Two glass flanges, each 132 mm across, are held together by three steel jaws and a toggle latch. Your part ties jaws and latch into one clamp that a user opens and takes off by hand.

Angles run round the flange axis, from the latch at 0 degrees. The jaws stand at 60, 180 and 300 degrees. Each is 20 mm wide and 18 mm high, with a flat back whose edges lie 73.2 mm from the axis. Their tips reach in to 61.6 mm, so they must move out past the 66 mm flange edge to come free.

The latch is 22 mm wide. Its base ends 9.8 mm to one side of 0 degrees and its keeper starts 14 mm to the other; both are welded on. Closing it pulls with about 100 N, along a line 4 mm outside your part. Solvent vapour and frost are usual. 1,500 a year are needed.

The clamp must be strong in tension and soft in bending, so I use a thin open hoop. It is a straight strip, laser-cut from 2 mm stainless 304 and rolled to 73.2 mm inside radius, where the edges of the jaws' backs touch it. Stainless takes the welds and the wet. It is painted after welding.

The strip is 28 mm wide, which covers the 18 mm jaws and the 22 mm latch. The 100 N pull gives only 100 / (28 x 2) = 1.8 MPa in plain tension. But nothing backs the hoop between the latch and the jaws, so the pull also bends it, and this sets the thickness. At the edge of the nearest jaw the strip lies 34 mm inside the line of pull, which gives 100 x 34 / (28 x 2² / 6) = 182 MPa, below the 230 MPa yield. A 0.8 mm strip would see only 4.5 MPa in plain tension, but 100 x 33 / (28 x 0.8² / 6) = 1,100 MPa in bending, about five times yield. It would fold in toward the glass when the latch is closed.

To free the jaws, the hoop must open by about 4.4 mm in radius. That bends it with 193,000 x 1 x (1/74.2 - 1/78.6) = 146 MPa, or about 200 MPa opposite the latch if only the ends are pulled apart. Both are below yield, so it springs back each time. Pulling the ends apart takes about 26 N. At twice the thickness these stresses would pass yield, and the user's effort would rise.

The gap is 12 degrees, about 15 mm. The ends still reach past the latch's two feet, by about 2 and 6 mm, and the latch has room to draw them together.

The part in CadQuery (millimetres):

```python
"""Clamp band."""

import math
import cadquery as cq

BAND_R = 75.2
BAND_T = 2  # the latch's pull bends the strip beside the jaws
BAND_H = 28
BAND_GAP = 12


def polar(r, angle):
    return r * math.cos(math.radians(angle)), r * math.sin(math.radians(angle))


inside = BAND_R - BAND_T

result = (
    cq.Workplane("XY")
    .moveTo(*polar(BAND_R, BAND_GAP / 2))
    .threePointArc((-BAND_R, 0), polar(BAND_R, -BAND_GAP / 2))
    .lineTo(*polar(inside, -BAND_GAP / 2))
    .threePointArc((-inside, 0), polar(inside, BAND_GAP / 2))
    .close()
    .extrude(BAND_H / 2, both=True)
)
```
